Between two bends of a hollow robot wrist, a short shaft carries 40 N m at peak from one bevel pair to the next. Distances run from the first crossing of axes; the second lies at 104 mm. At the first, it meets a 32-tooth bevel of module 2.5 whose axis leaves the crossing at 120° to this one. Two 60 x 76 x 8 bearings sit at 34 to 42 and 52 to 60 mm, with a 0.5 mm shim before the first and after the second. A second bevel gear, bore 59.97 with two opposite 5 mm keyways, is pressed on from 60.5 mm and has an inner step at 75.6. A fixed Ø56.8 pilot with an X-ring enters the first end to 28 mm; a Ø53 liner runs on from 28.4. Annual need: 400.

The second gear must come off so that the bearings can go on; the first can be one with the shaft, which saves a joint in a thin wall. The liner and bearings fix that wall at 3.5 mm.

Equal gears at 120° have 60° pitch cones. Behind the teeth, a Ø66 shoulder ends at 33.5 mm to hold the first shim. One ground diameter, 0.012 mm over 60, then serves both bearings and the pressed gear, and ends at 75 mm, short of that gear's step.

Two low key seats, 12 mm long and 1.9 deep, clock the second gear and back up its press fit; 1.6 mm of wall is left beneath them. A tooth stands in line with each seat. Up to the 28.4 mm mark the bore is Ø57, the track for pilot and X-ring, and the rest is Ø53.

The shaft is turned from 16MnCr5, its bevel teeth are milled, and it is case-hardened before the seats and bores are ground.

The model, in CadQuery:

```python
"""Oblique shaft."""

import math
import cadquery as cq

WRIST_ANGLE = 60
WRIST_SPAN = 104
LEAD_IN = 0.5
SNUG = 0.012
SHIM = 0.5
KEY_WIDTH, KEY_HEIGHT, KEY_LENGTH, KEY_IN_SHAFT = 5, 3, 12, 1.9
BEVEL_MODULE, PRESSURE_ANGLE = 2.5, 20
RING_BACKLASH = 0.08  # off each tooth of a ring or bevel gear, which the quench leaves less round
INNER_BEVEL_TEETH = 32
BEVEL_FACE = 9
BEVEL_ADDENDUM, BEVEL_DEDENDUM, BEVEL_CONE = 2, 2.5, 90 - WRIST_ANGLE / 2  # stub teeth
INNER_BACK = 29
INNER_SEAT = 34
SLEEVE_D = 53
COLLAR_D = 57
GUARD_LEG = 28


def tooth_half_angle(module, teeth, radius):
    """Half the angle that an involute tooth spans at that radius."""
    pitch_r, pressure = module * teeth / 2, math.radians(PRESSURE_ANGLE)
    roll = math.acos(min(pitch_r * math.cos(pressure) / radius, 1))
    return math.degrees((math.pi * module / 2 - RING_BACKLASH) / (2 * pitch_r) + math.tan(pressure) - pressure - math.tan(roll) + roll)


def cone_distance(teeth):
    return BEVEL_MODULE * teeth / 2 / math.sin(math.radians(BEVEL_CONE))


def on_cone(distance, height):
    """Radius and z of a point that far along a bevel gear's pitch cone, and that high above it."""
    cone = math.radians(BEVEL_CONE)
    return distance * math.sin(cone) + height * math.cos(cone), distance * math.cos(cone) - height * math.sin(cone)


def bevel_flank(teeth, height):
    """The point of a gap's flank at the heel, for a gap on +x. All of the flank runs straight to the apex."""
    back_teeth = teeth / math.cos(math.radians(BEVEL_CONE))
    pitch_r = BEVEL_MODULE * back_teeth / 2
    r = pitch_r + height
    angle = math.radians(180 / back_teeth - tooth_half_angle(BEVEL_MODULE, back_teeth, r))
    radius, z = on_cone(cone_distance(teeth), r * math.cos(angle) - pitch_r)
    return cq.Vector(radius, r * math.sin(angle), z)


def bevel_gaps(teeth, phase):
    """The gaps of a straight bevel gear; the first lies "phase" pitches from +x."""
    def outline(size):
        left = [bevel_flank(teeth, h) * size for h in (-BEVEL_DEDENDUM, 0, BEVEL_ADDENDUM + 0.3)]
        right = [cq.Vector(p.x, -p.y, p.z) for p in left[::-1]]
        return cq.Wire.assembleEdges([
            cq.Edge.makeThreePointArc(*left),
            cq.Edge.makeLine(left[-1], right[0]),
            cq.Edge.makeThreePointArc(*right),
            cq.Edge.makeLine(right[-1], left[0]),
        ])
    gap = cq.Solid.makeLoft([outline(0.75), outline(1.1)], True)
    return [gap.rotate(cq.Vector(0, 0, 0), cq.Vector(0, 0, 1), 360 * (k + phase) / teeth) for k in range(teeth)]


INNER_D = 60
ABUTMENT = 6  # on the diameter of a shoulder or shim that meets an inner ring
SLEEVE_START = GUARD_LEG + 0.4
OBLIQUE_END = WRIST_SPAN - INNER_BACK

# The bevel gear's apex is at the origin
far = cone_distance(INNER_BEVEL_TEETH)
shrink = 1 - BEVEL_FACE / far
toe = on_cone(far * shrink, BEVEL_ADDENDUM * shrink)
heel = on_cone(far, BEVEL_ADDENDUM)
root = on_cone(far * shrink, -BEVEL_DEDENDUM)

shoulder_r, shoulder_end = (INNER_D + ABUTMENT) / 2, INNER_SEAT - SHIM
shaft_r = (INNER_D + SNUG) / 2
collar_r, sleeve_r = COLLAR_D / 2, SLEEVE_D / 2

# The half section, with a lead-in on every square outside corner
section = [
    toe,
    heel,
    (heel[0], INNER_BACK - LEAD_IN),
    (heel[0] - LEAD_IN, INNER_BACK),
    (shoulder_r, INNER_BACK),
    (shoulder_r, shoulder_end - LEAD_IN),
    (shoulder_r - LEAD_IN, shoulder_end),
    (shaft_r, shoulder_end),
    (shaft_r, OBLIQUE_END - LEAD_IN),
    (shaft_r - LEAD_IN, OBLIQUE_END),
    (sleeve_r + LEAD_IN, OBLIQUE_END),
    (sleeve_r, OBLIQUE_END - LEAD_IN),
    (sleeve_r, SLEEVE_START + LEAD_IN),
    (sleeve_r + LEAD_IN, SLEEVE_START),
    (collar_r, SLEEVE_START),
    (collar_r, root[1] + LEAD_IN),
    (collar_r + LEAD_IN, root[1]),
    root,
]
blank = cq.Workplane("XZ").polyline(section).close().revolve(360, (0, 0, 0), (0, 1, 0))

part = cq.Workplane(obj=blank.val().cut(*bevel_gaps(INNER_BEVEL_TEETH, 0.5)))

# Key seats on +x and -x
for side in (1, -1):
    floor = cq.Plane(
        origin=(side * (INNER_D / 2 - KEY_IN_SHAFT), 0, OBLIQUE_END - 2 - KEY_LENGTH / 2),
        xDir=(0, 0, 1),
        normal=(side, 0, 0),
    )
    part = part.cut(cq.Workplane(floor).slot2D(KEY_LENGTH, KEY_WIDTH).extrude(KEY_HEIGHT))

result = part
```
